- Job: carry two batteries at the tail of a tow robot, close their bay towards the drive unit ahead, and pass the rear wheels' load into the frame.
- Datum: x from the tail's outer face, y from the middle, z from the ground.
- Batteries: 258 x 168 mm, 208 high, 22.5 kg each, centred at x 169, y ±85; tops no higher than z 345.
- Rear wheels below reach z 125.
- Four wheel cheeks, 6 mm thick, have 40 mm wide tabs at x 45, y ±112 and ±168; each pair carries about 225 N.
- Tail plate: x 0–6, with slots for 40 mm tabs at y ±110, lower edge z 129.
- Side plates' inner faces: y ±206.
- Deck ahead: z 229–237, rear edge x 305, with 40 mm tabs at y ±110.
- The whole robot must stay below 200 kg, so keep it light.
- 200 a year.

Wheels at z 125 and battery tops at z 345 leave a thin layer for the floor. I use 3 mm S235 with its underside at z 129, which clears the tyres by 4 mm and puts the battery tops at z 340.

One laser-cut blank does both jobs: its front edge is bent up into a wall that reaches the deck's top at z 237. Two notches in that wall take the deck's tabs. Slots with 0.2 mm of play all round place the wheel cheeks, and two tabs enter the tail plate, so the parts locate each other for welding.

To save weight, each battery stands over a 186 x 140 window, which takes 1.2 kg out of the tail. At least 14 mm of rim remains under every side of the battery, which closes the opening itself. The windows start at x 97, well ahead of the cheeks' slots, so the metal that carries the wheels stays whole.

The part in build123d (millimetres):

```python
"""Battery floor. x and y are the brief's; z = 0 is the floor's underside, 129 above the ground."""

from build123d import *

WIDTH = 420
SIDE_T = 4
INNER = WIDTH / 2 - SIDE_T  # half the width between the side plates
REAR_T, FLOOR_T, DECK_T = 6, 3, 8
FLOOR_Z, FLOOR_END = 129, 305  # underside and front face of the battery floor
FLOOR_WINDOW, FLOOR_WINDOW_X = (186, 140), 190  # keeps the tail light; each battery stands on the rim of one, and shuts it
DECK_Z = 229
DECK_TOP = DECK_Z + DECK_T
TAB, TAB_Y, TAB_PLAY = 40, 110, 0.2  # tabs and slots that set the inner plates for welding
REAR_AXLE_X = 45
REAR_WHEEL_Y = 140
CHEEK_T = 6
WINDOW_R = 10
BATTERY = (258, 168, 208)
BATTERY_Y = BATTERY[1] / 2 + 1
REAR_HUB = 50  # hub length over the bearings' inner rings, between the fork's cheeks
ON = (Align.CENTER, Align.CENTER, Align.MIN)


def grid(dx, dy, at=(0, 0)):
    """The corners of a rectangle; a side of 0 gives a pair."""
    return [(at[0] + x, at[1] + y) for x in sorted({-dx / 2, dx / 2}) for y in sorted({-dy / 2, dy / 2})]


def outline(corners):
    """A polygon of (x, y) or (x, y, corner radius)."""
    with BuildSketch() as sketch:
        with BuildLine():
            Polyline([c[:2] for c in corners], close=True)
        make_face()
        for c in corners:
            if len(c) > 2:
                fillet(sketch.vertices().sort_by_distance((*c[:2], 0))[0], c[2])
    return sketch.sketch


def bent(points, t, radii=None):
    """The section of a bent sheet: one face follows the points and the metal lies on their left. The inner radius is t unless given."""
    points = [Vector(p) for p in points]
    ways = [(b - a).normalized() for a, b in zip(points, points[1:])]
    lefts = [Vector(-w.Y, w.X) for w in ways]
    this, other = [points[0]], [points[0] + lefts[0] * t]
    this_r, other_r = [()], [()]
    for k, r in enumerate(radii or [t] * (len(points) - 2)):
        outside = ways[k].cross(ways[k + 1]).Z > 0
        this.append(points[k + 1])
        other.append(points[k + 1] + (lefts[k] + lefts[k + 1]) * (t / (1 + lefts[k].dot(lefts[k + 1]))))
        this_r.append((r + t if outside else r,))
        other_r.append((r if outside else r + t,))
    corners = this + [points[-1], points[-1] + lefts[-1] * t] + other[::-1]
    return outline([(p.X, p.Y, *r) for p, r in zip(corners, this_r + [(), ()] + other_r[::-1])])


def tabs(width, depth, at):
    """A pair of tabs, or of slots for them, on both sides of the middle; they lie side by side along x."""
    with BuildSketch() as sketch:
        with Locations(*grid(2 * TAB_Y, 0, (0, at))):
            Rectangle(width, depth)
    return sketch.sketch


CHEEK_YS = [side * (REAR_WHEEL_Y + way * (REAR_HUB + CHEEK_T) / 2) for side in (-1, 1) for way in (-1, 1)]

with BuildPart() as floor:
    extrude(Plane.XZ * bent([(REAR_T, 0), (FLOOR_END, 0), (FLOOR_END, DECK_TOP - FLOOR_Z)], FLOOR_T), INNER, both=True)
    extrude(Plane.YZ * tabs(TAB, FLOOR_T, FLOOR_T / 2), REAR_T)
    extrude(Plane.YZ.offset(FLOOR_END) * tabs(TAB + 2 * TAB_PLAY, 2 * DECK_T, DECK_TOP - FLOOR_Z), -FLOOR_T, mode=Mode.SUBTRACT)
    with Locations(*[(REAR_AXLE_X, y) for y in CHEEK_YS]):
        Box(TAB + 2 * TAB_PLAY, CHEEK_T + 2 * TAB_PLAY, FLOOR_T, align=ON, mode=Mode.SUBTRACT)
    with BuildSketch():
        with Locations(*grid(0, 2 * BATTERY_Y, (FLOOR_WINDOW_X, 0))):
            RectangleRounded(*FLOOR_WINDOW, WINDOW_R)
    extrude(amount=FLOOR_T, mode=Mode.SUBTRACT)

result = floor.part
```
